- Presses a toy drone's removable cell down behind a lip 0.6 mm high, so that it can't slide out in flight.
- Datum: the cell's front upper edge, on the centreline; x to the rear.
- Above the part is a smooth plastic film on the circuit board, to which it stays fixed. Below it is the cell, a soft pouch.
- The gap is 1.8 mm with a nominal cell, and 1.6 to 2.1 mm over the range of cells.
- Two rails leave 15.6 mm between them across the bay. The cell's flat top is 20 mm long.
- To take the cell out, the user tilts it up 1.8° about the datum, against the part.
- Landing upside down at 10 g, the 7.2 g cell pushes with 0.7 N.
- One per craft, 200,000 a year.

The gap varies by 0.5 mm between cells, and the pad must press in every case yet still give way when the cell is tilted. A moulded spring would mark the pouch, so I use foam.

At 2.5 mm thick it is squeezed 28 % by a nominal cell, 16 % by the thinnest and 36 % by the thickest, so it never goes slack. The rest of its thickness is there for the tilt.

It measures 10 x 12 mm, which leaves 1.8 mm to each rail. The landing puts 0.7 N on 120 mm², or 6 kPa, and the foam grade is to be chosen by test for that. It is blanked from self-adhesive sheet on a steel-rule die, with 0.5 mm corner radii, and sticks to the film so that it stays behind when the cell comes out.

The part in build123d (millimetres):

```python
"""Cell pad, unsqueezed, with z up toward the film.

The origin is the middle of its underside: 10.5 behind the cell's front upper edge, and 0.7 below it with a nominal cell.
"""

from build123d import *

PAD = (10, 12, 2.5)


def foam_pad(length, width, thick):
    with BuildPart() as pad:
        with BuildSketch():
            RectangleRounded(length, width, 0.5)
        extrude(amount=thick)
    return pad.part


result = foam_pad(*PAD)
```
